At the front of the quadcopter we need a bracket that carries the camera mount and lets cooling air in, but not rain. Yearly need: 100.

Datum: the middle of its front face, which is 83 mm ahead of the aircraft's centre; x forward, z up.
- The upper frame plate's top is at z -2 and its front edge at x -4.2. Two M3 screws go down into it at x -11, y ±18.
- A flat mounting plate lies against the front face, with M3 screws at (y, z) = (±17, 15) and (±8, -15), and a 17 mm air hole at z 8.
- The cover's opening is 45 mm wide and runs from the belly pan, at z -26, up to z 21. Behind it, above the upper plate, there is free room back to x -18 and up to z 28.
- The lower frame plate's top is at z -24 and its front edge at x -4.2. The belly pan's front is at x -2.
- The camera hangs on soft dampers ahead of the plate. In a landing, allow 40 N down at x 62.5.

Electronics stand close behind, so no drop may fly straight through.

A wall, a foot and a water trap in one piece suit powder printing, which makes the trap's inner shapes without tooling. PA12 stands the wet.

The wall is 44 × 45.5 × 4 mm, with threaded inserts for the plate's four screws. Three slots, 15 × 3 mm, form the grille in line with the air hole.

Drops that pass it strike a baffle 10.5 mm behind the wall. Air turns up and leaves round a lip, under a roof. Water runs down a sloped floor and out by a 5 mm gutter behind the mounting plate.

The wall and its gutter reach down to z -25.5, ahead of the lower frame plate's edge, which leaves 0.5 mm above the belly pan. A wall that ends at z -20 does not keep the rain out: below it a gap 4 mm high stays open above the lower frame plate, over the opening's whole width.

The trap's cheeks also stiffen the joint between wall and foot. The foot is the weak place: 40 N, 67 mm ahead of the plate's edge, pulls each screw with about 200 N. Between cheek and screw head the 3 mm foot then sees some 35 MPa, of 48. That is enough on paper, but it rests on the dampers' softness, so it needs a drop test.

The part in OpenSCAD (millimetres):

```openscad
// Nose bracket. The origin is the middle of the face that carries the nose plate.

$fn = 96;
eps = 0.01;

M3_CLEAR = 3.4;
INSERT_D = 4;
ARM_Z = 130;
TUBE = 20;
PLATE_T = 2;
UPPER_Z = ARM_Z + TUBE / 2;
TOP_Z = UPPER_Z + PLATE_T;
NOSE_POSTS = [for (side = [1, -1]) [72, side * 18]];
BRACKET_W = 44;
BRACKET_WALL = 4;
BRACKET_FOOT = 3;
BRACKET_BACK = 67;
BRACKET_H = 45.5;
GUSSET_Y = 11;
CHEEK_T = 2;
BRACKET_TOP = 20;  // the wall's top, from the origin; its bottom shuts the cover's opening down to 0.5 above the belly pan
NOSE_PLATE_X = 83;
NOSE_Z = 144;
NOSE_SCREWS = [for (p = [[17, 15], [8, -15]], side = [1, -1]) [side * p[0], p[1]]];
INLET_UP = 8;
GRILLE_L = 15;
GRILLE_W = 3;
GRILLE_PITCH = 4.5;
// the water trap behind the grille
HOOD_TOP = 162;
HOOD_WALL = 1.5;
HOOD_LIP = 2.5;
HOOD_FLOOR = 144;
HOOD_FALL = 3;
// its roof, on two posts
HOOD_ROOF = 168;
HOOD_POST = 4;
// its drain
GUTTER_W = 5;
GUTTER = 1.8;

back = BRACKET_BACK - NOSE_PLATE_X;
front = -BRACKET_WALL;
bottom = BRACKET_TOP - BRACKET_H;
seat = TOP_Z - NOSE_Z;
floor = HOOD_FLOOR - NOSE_Z;
top = HOOD_TOP - NOSE_Z;
roof = HOOD_ROOF - NOSE_Z;
baffle = back + HOOD_WALL;
lip = baffle + HOOD_LIP;

// an XZ profile, extruded evenly to both sides of y = 0
module across(width) {
    rotate([90, 0, 0])
        linear_extrude(width, center = true)
            children();
}

module rounded_rectangle(w, h, r) {
    offset(r = r)
        square([w - 2 * r, h - 2 * r], center = true);
}

module slot(l, w) {
    hull()
        for (side = [1, -1])
            translate([side * (l - w) / 2, 0])
                circle(d = w);
}

module wall() {
    translate([front, 0, 0])
        rotate([90, 0, 90])
            linear_extrude(BRACKET_WALL)
                difference() {
                    translate([0, BRACKET_TOP - BRACKET_H / 2])
                        rounded_rectangle(BRACKET_W, BRACKET_H, 2);
                    for (i = [-1:1])
                        translate([0, INLET_UP + 1 + i * GRILLE_PITCH])
                            slot(GRILLE_L, GRILLE_W);
                    for (p = NOSE_SCREWS)
                        translate(p)
                            circle(d = INSERT_D);
                }
}

module foot() {
    translate([0, 0, seat])
        linear_extrude(BRACKET_FOOT)
            difference() {
                translate([back, -BRACKET_W / 2])
                    square([front - back, BRACKET_W]);
                for (p = NOSE_POSTS)
                    translate([p[0] - NOSE_PLATE_X, p[1]])
                        circle(d = M3_CLEAR);
            }
}

module sides() {
    for (side = [1, -1])
        translate([0, side * GUSSET_Y, 0])
            across(CHEEK_T)
                polygon([
                    [back, seat], [front, seat], [front, roof],
                    [front - HOOD_POST, roof], [front - HOOD_POST, top], [back, top]
                ]);
}

module block() {
    across(2 * GUSSET_Y)
        polygon([[back, seat], [front, seat], [front, top], [back, top]]);
}

module trap() {
    across(2 * GUSSET_Y - CHEEK_T)
        polygon([
            [front, floor], [front + eps, floor], [front + eps, top + eps],
            [lip, top + eps], [lip, top - HOOD_LIP],
            [baffle, top - HOOD_WALL], [baffle, floor + HOOD_FALL]
        ]);
}

module drain() {
    across(GUTTER_W)
        polygon([
            [front - eps, floor], [-GUTTER, floor], [-GUTTER, bottom - eps],
            [eps, bottom - eps], [eps, floor + GUTTER], [front - eps, floor + GUTTER]
        ]);
}

union() {
    // the drain runs through the wall, and down behind the nose plate into the open
    difference() {
        wall();
        drain();
    }
    // a trap behind the grille: drops strike its back wall and run down, and the air leaves round the lip at its top
    difference() {
        union() {
            foot();
            sides();
            block();
        }
        trap();
    }
    translate([back, -GUSSET_Y - CHEEK_T / 2, roof])
        cube([front - back, 2 * GUSSET_Y + CHEEK_T, HOOD_WALL]);
}
```
